Nine cables and air lines run through the hollow shaft of a robot's forearm joint. The shaft spins at up to 3,800 rpm and must never touch them. Heights are from a flat web in the forearm, positive toward the wrist.

- Web: 7 mm thick, bore Ø18, four M3 threads on a 27 mm circle.
- Spinning bore: Ø19, from the web's back to screw heads that end at −91.5 mm.
- Bundle: 14.6 mm across. Plugs of 8.5 × 10 mm are drawn through at assembly.
- The bundle is tied to this part on the wrist side, and twists ±160° beyond the other end.
- A 10 N side push on the free end must not make it touch the spinning bore.
- 300 a year; greased lines, closed housing.

Between an 18 mm bore in the web and a 14.6 mm bundle there is little room for a wall. I make it 0.8 mm, which leaves a bore of 16.4 mm; a plug's 13.1 mm diagonal passes.

So thin a tube has to be stiff. In 6061 a 10 N push bends the free end by about 0.03 mm, against 0.5 mm of clearance to the spinning bore. Acetal, some 25 times softer, would bend about 0.6 mm and rub. The tube is turned.

It reaches back to −101 mm, 9.5 mm past the spinning screw heads, so the twisting lines leave it clear of them. The rear mouth is eased inside all round, the wrist end only on the half that is left standing.

A 3 mm flange, 36 mm across, takes the four screws. Beyond it the tube runs on for 8 mm as a half shell. The bundle lies in this open trough, and a cable tie round both holds it without closing the bore.

A plain cut to open the trough would leave sharp edges: the open half of the bore at the flange's face, and the trough's two long sides. The lines are drawn over them and tied against them, and could be cut, so these edges are rounded by 0.3 mm on the inside, which leaves 0.5 mm of the wall. At the trough's two tips the last 0.2 mm of edge, set back in the eased mouth, is broken by hand.

CAD program (build123d, mm):

```python
"""J4 cable tube."""

import math
from collections import namedtuple
from build123d import *

LEAD = 0.5  # lead-in chamfer of bores and spigots
PITCH = {3: 0.5, 4: 0.7, 5: 0.8, 6: 1, 8: 1, 12: 1, 16: 1.5}
CLEAR = {3: 3.4, 4: 4.5, 5: 5.5, 6: 6.6}
SUNK = {3: 6.72, 4: 8.96}  # head of an ISO 10642 screw
SLIP = 0.03  # what comes off a spigot that slides into an H7 bore
CABLE_TUBES = {"J1": (28, 25, 83, 48, 38), "J4": (18, 16.4, 104, 36, 27)}  # outside, bore, length, flange, screw circle; each ends well past its pulley's screws
TUBE_FLANGE, SPOUT = 3, 8  # the J4 tube runs on past its flange as a half shell, to which the harness is tied
ROUND, ROUND_START = 0.3, 0.02  # how deep the trough's inner edges are rounded; each arc starts this far inside the bore, so that it cuts the wall and doesn't just graze it
WAYS = {"X": Vector(1, 0, 0), "Y": Vector(0, 1, 0), "Z": Vector(0, 0, 1)}
CUT, KEEP = Mode.SUBTRACT, Mode.INTERSECT


def way(side):
    return WAYS[side[1]] * (1 if side[0] == "+" else -1)


def level(axis, h):
    """The plane square to an axis at h. Its sketches read (y, z), (x, z) or (x, y)."""
    return {"X": Plane.YZ.offset(h), "Y": Plane.XZ.offset(-h), "Z": Plane.XY.offset(h)}[axis]


def point(axis, h, at):
    return Vector({"X": (h, *at), "Y": (at[0], h, at[1]), "Z": (*at, h)}[axis])


def seat(side, h, at=(0, 0)):
    """A place on a face, with z out of that face."""
    return Location(Plane(point(side[1], h, at), WAYS["Y" if side[1] == "X" else "X"], way(side)))


def polar(r, angle, centre=(0, 0)):
    return centre[0] + r * math.cos(math.radians(angle)), centre[1] + r * math.sin(math.radians(angle))


def ring(pcd, n, centre=(0, 0)):
    """A bolt circle that straddles the axes."""
    return [polar(pcd / 2, (k + 0.5) * 360 / n, centre) for k in range(n)]


def slab(w, h, r=0, at=(0, 0)):
    with BuildSketch() as sketch:
        with Locations(at):
            RectangleRounded(w, h, r) if r else Rectangle(w, h)
    return sketch.sketch


def span(u0, u1, v0, v1, r=0):
    return slab(u1 - u0, v1 - v0, r, ((u0 + u1) / 2, (v0 + v1) / 2))


def stroke(width, start, end):
    with BuildSketch() as sketch:
        with Locations(((start[0] + end[0]) / 2, (start[1] + end[1]) / 2)):
            SlotCenterToCenter(math.dist(start, end), width, rotation=math.degrees(math.atan2(end[1] - start[1], end[0] - start[0])))
    return sketch.sketch


def figure(*points):
    """A closed outline; a third number rounds that corner."""
    area = sum(a[0] * b[1] - a[1] * b[0] for a, b in zip(points, points[1:] + points[:1]))
    with BuildSketch() as sketch:
        Polygon(*(p[:2] for p in (points if area > 0 else points[::-1])), align=None)
        for p in points:
            if len(p) > 2 and p[2]:
                fillet(sketch.vertices().sort_by_distance((*p[:2], 0))[0], p[2])
    return sketch.sketch


def pad(sketch, axis, start, end, mode=Mode.ADD):
    extrude(level(axis, start) * sketch, abs(end - start), dir=WAYS[axis] * math.copysign(1, end - start), mode=mode)


def spin(profile, axis="Z", at=(0, 0), mode=Mode.ADD):
    """Revolves (radius, place) points about an axis."""
    radial = WAYS[{"X": "Z", "Y": "X", "Z": "Y"}[axis]]  # about Z it starts at y, so that the seams lie clear of the trough's long edges
    revolve(Plane(point(axis, 0, at), radial, radial.cross(WAYS[axis])) * figure(*profile), Axis(point(axis, 0, at), WAYS[axis]), mode=mode)


Cut = namedtuple("Cut", "name kind side top floor size at", defaults=[((0, 0),)])


def hole_profile(cut):
    """Radius and depth of a round feature."""
    deep, r = abs(cut.top - cut.floor), cut.size / 2
    if cut.kind == "bore":
        return [(r + LEAD, 0), (r, LEAD), (r, deep)]
    if cut.kind == "tap":
        core, drilled = r - PITCH[cut.size] / 2, deep + 2 * PITCH[cut.size]
        return [(r, 0), (r, deep), (core, deep), (core, drilled)]
    if cut.kind == "pin":
        return [(r, 0), (r, deep), (r - 0.1, deep), (r - 0.1, deep + 0.6)]
    if cut.kind == "sink":
        r = CLEAR[cut.size] / 2
        return [(SUNK[cut.size] / 2, 0), (r, SUNK[cut.size] / 2 - r), (r, deep)]
    return [(r, 0), (r, deep)]


def machine(cuts):
    for cut in cuts:
        if cut.kind in ("pocket", "mark"):
            pad(stroke(cut.size, *cut.at) if cut.kind == "mark" else cut.size, cut.side[1], cut.top, cut.floor, CUT)
            continue
        steps = hole_profile(cut)
        tool = Solid.revolve(Face(Wire.make_polygon([(0, 0, 0), *((r, 0, -z) for r, z in steps), (0, 0, -steps[-1][1])])), 360, Axis.Z)
        add([tool.moved(seat(cut.side, cut.top, at)) for at in cut.at], mode=CUT)


def tube_profile(joint):
    """z = 0 is the flange's seat; both mouths are eased for the harness, but at J4 the cut for the half shell takes half of the upper one away."""
    d, bore, length, flange, _ = CABLE_TUBES[joint]
    r, end, top, ease = (d - SLIP) / 2, TUBE_FLANGE - length, TUBE_FLANGE + SPOUT, (d - bore) / 4
    mouth = [(d / 2, TUBE_FLANGE), (d / 2, top), (bore / 2 + ease, top), (bore / 2, top - 2 * ease)] if joint == "J4" else [(bore / 2 + 2, TUBE_FLANGE), (bore / 2, TUBE_FLANGE - 2)]
    return [(r - 0.2, end), (r, end + 0.4), (r, 0), (flange / 2, 0), (flange / 2, TUBE_FLANGE), *mouth, (bore / 2, end + 2 * ease), (bore / 2 + ease, end)]


def tube_cuts(joint):
    *_, pcd = CABLE_TUBES[joint]
    return [Cut("screw holes", "drill", "+Z", TUBE_FLANGE, 0, CLEAR[3], ring(pcd, 4))]


def trough(joint):
    """What is cut away to leave half of the spout. It rounds the inner edges that the lines are drawn over: both long sides, and the bore at the flange's face."""
    d, bore, *_ = CABLE_TUBES[joint]
    side, r, top = bore / 2 - ROUND_START, ROUND + ROUND_START, TUBE_FLANGE + SPOUT + 1
    low = 1.2 * r  # the arcs' lower ends lie in the open bore
    half = [(side, -low), (side, 0, r), (d, 0), (d, d)]
    with BuildPart() as room:
        pad(figure(*half, *((-p[0], *p[1:]) for p in half[::-1])), "Z", 0, top)
        spin([(0, TUBE_FLANGE - low), (side, TUBE_FLANGE - low), (side, TUBE_FLANGE, r), (d / 2 + 2, TUBE_FLANGE), (d / 2 + 2, top), (0, top)], mode=KEEP)
    return room.part


profile = tube_profile("J4")
cuts = tube_cuts("J4")

with BuildPart() as piece:
    spin(profile)
    add(trough("J4"), mode=CUT)
    machine(cuts)

result = piece.part
```
